- Carries a level control antenna crosswise behind a drone's tail.
- Two round posts, 6 mm in diameter and 26 mm apart, stand between two decks whose facing sides are 23 mm apart. The part goes on before the upper deck closes.
- Datum: the line through the posts' axes, and the top of the lower deck.
- The lower deck is 2 mm thick and ends 7 mm aft of the line.
- Antenna axis: level, 22 mm aft and 8 mm below the datum. It weighs 2.5 g and has a soft jacket, 3.6 mm in diameter, between 9.5 and 17 mm from its middle on each side. Its lead leaves forward from the middle.
- It must go in and out by hand from behind, and stay put in flight vibration.
- Needed: 1,000 a year.

The antenna hangs lower than the deck that carries it, so the part has to reach over the deck's end and down. With sleeves, arms and jaws in different directions, and 1,000 a year, printing in PA12 powder beats a mould.

Two sleeves, 9 mm outside, slip over the posts. Their 6.3 mm bores have three ribs that close to 5.9 mm and grip. They are 23.1 mm tall in the 23 mm gap, so the decks clamp them and no screw is needed.

A bar 2.4 mm thick and 8 mm high joins the sleeves. Two arms, 4.6 mm thick, pass 1 mm behind the deck's end and drop to the antenna. They stand 12.5 mm each side of the middle, on the jacket's full diameter, and leave the lead free between them.

Each jaw has a 3.3 mm seat and a 2.9 mm mouth that opens aft. The soft 3.6 mm jacket squeezes through and stays pinched.

The model, in FreeCAD:

```python
"""Tail fork. Pushed on the tail standoffs, it holds the level antenna.

The origin is the drone's: y runs aft, z up, and the brief's datum lies at y = 159, z = 28.
"""

import FreeCAD as App
import Part
from FreeCAD import Vector

BOTH = (1, -1)
TUBE = 22
ARM_Z = 37
PLATE, DECK = 3, 2
TUBE_UNDER, TUBE_TOP = ARM_Z - TUBE / 2, ARM_Z + TUBE / 2
TOP_Z = TUBE_TOP + PLATE
LOW_DECK_TOP = TUBE_UNDER + DECK
TAIL_POST = (13, 159)
TAIL_END = 166
STANDOFF_D = 6
SLEEVE_D, SLEEVE_BORE, SLEEVE_GRIP, SLEEVE_RIB = 9, STANDOFF_D + 0.3, STANDOFF_D - 0.1, 1.6  # three crush ribs grip the standoff
SLEEVE_TALL = TOP_Z - LOW_DECK_TOP + 0.1  # the decks squeeze it
SLEEVE_Z = (LOW_DECK_TOP + TOP_Z - SLEEVE_TALL) / 2
JAW_X = 12.5
JAW_WIDE = 4.6
JAW_D = 8
GRIP_SEAT = (3.3, 2.9)
LEVEL_ANTENNA = (0, 181, 20)


def pair(x, y):
    return [(x, y), (-x, y)]


def about_x(half):
    return [*half, *[(x, -y) for x, y in reversed(half)]]


def prism(points, height):
    corners = [Vector(x, y, 0) for x, y in points]
    outline = Part.makePolygon([*corners, corners[0]])
    return Part.Face(outline).extrude(Vector(0, 0, height))


def ribbed_bore():
    bore = Part.makeCylinder(SLEEVE_BORE / 2, SLEEVE_TALL)
    ribs = []
    for angle in (0, 120, 240):
        rib = Part.makeCylinder(SLEEVE_RIB / 2, SLEEVE_TALL, Vector((SLEEVE_GRIP + SLEEVE_RIB) / 2, 0, 0))
        ribs.append(rib.translated(Vector(0, 0, 0)) if angle == 0 else Part.makeCylinder(
            SLEEVE_RIB / 2, SLEEVE_TALL,
            App.Rotation(Vector(0, 0, 1), angle).multVec(Vector((SLEEVE_GRIP + SLEEVE_RIB) / 2, 0, 0))))
    return bore.cut(ribs).rotated(Vector(0, 0, 0), Vector(0, 0, 1), 90)


def jaw_mouth(seat, gap):
    """The seat of an antenna and its way in, which opens toward +x."""
    way_in = prism(about_x([(0, gap / 2), (seat / 2, gap / 2), (JAW_D / 2 + 1, gap / 2 + 1)]), JAW_WIDE)
    return Part.makeCylinder(seat / 2, JAW_WIDE).fuse(way_in)


_, y, z = LEVEL_ANTENNA
post_y, foot = TAIL_POST[1], LOW_DECK_TOP

sleeves = [Part.makeCylinder(SLEEVE_D / 2, SLEEVE_TALL, Vector(px, py, SLEEVE_Z)) for px, py in pair(*TAIL_POST)]
bridge = Part.makeBox(2 * TAIL_POST[0], 2.4, 8, Vector(-TAIL_POST[0], post_y + 3 - 1.2, foot))

# The arm is drawn flat, with y and z as its axes, then stood up along x
arm = prism([(post_y, foot), (TAIL_END + 1, foot), (y - 2.8, z - 2.6), (y + 1, z + 3.6), (post_y + 4, foot + 10), (post_y, foot + 10)], JAW_WIDE)
arm = arm.fuse(Part.makeCylinder(JAW_D / 2, JAW_WIDE, Vector(y, z, 0))).removeSplitter()
arm = arm.cut(jaw_mouth(*GRIP_SEAT).translated(Vector(y, z, 0)))
upright = App.Rotation(Vector(1, 1, 1), 120)
arms = [arm.transformed(App.Placement(Vector(side * JAW_X - JAW_WIDE / 2, 0, 0), upright).toMatrix()) for side in BOTH]

fork = bridge.multiFuse([*sleeves, *arms]).removeSplitter()
fork = fork.cut([ribbed_bore().translated(Vector(px, py, SLEEVE_Z)) for px, py in pair(*TAIL_POST)])

result = fork
Part.show(result)
```
